A farm cart's welded frame leaves ten ends of square tube open, at the rear ends of the chassis' rails and at the front of the footrest. Litter and damp would collect in them, and the footrest's ends are near the rider's feet.

- Tubes: 30 x 30 mm outside, with walls of 1.5 or 2 mm and outside corner radii of 2.25 or 3 mm. One part must fit both.
- The ends are sawn square.
- It may stand out by up to 2 mm in length, as the tubes of the wheel hoops cross 2 mm behind two of the chassis' ends, but not beyond the tube's sides.
- No load apart from knocks by boots and cages.
- It must last as long as the frame in ammonia, and not fall out.
- 500 a year.

Plastic plugs would be quicker to fit, but they work loose under knocks and let damp in behind them. A welded steel cap closes the tube's end for good and is coated together with the frame.

The cap is a 29 mm square, 2 mm thick. It sits 0.5 mm inside the tube's outline all round, so a slightly crooked cap still doesn't stand out at the side, and the weld has a small ledge to lie on. It overlaps the tube's end by 1 mm on the thinner wall and by 1.5 mm on the thicker.

Its 3 mm corners follow the rounder of the two tubes and also stay within the other, so one part fits every end. At 2 mm it is about as thick as the walls, and both edges melt evenly.

The blanks are laser cut from S235 sheet and nest well among larger parts.

The model, in FreeCAD:

```python
"""Tube cap."""

import FreeCAD as App
import Part
from FreeCAD import Vector

FRAME = 30
FRAME_TUBE = (FRAME, FRAME, 2)
TUBE_CORNER = 1.5  # outside corner radius of a tube, in walls
SHEET = 2

section = FRAME_TUBE

x, y, r = section[0] / 2 - 0.5, section[1] / 2 - 0.5, TUBE_CORNER * section[2]

plate = Part.makeBox(2 * x, 2 * y, SHEET, Vector(-x, -y, 0))
corners = [e for e in plate.Edges if e.BoundBox.ZLength > SHEET / 2]

result = plate.makeFillet(r, corners)
Part.show(result)
```
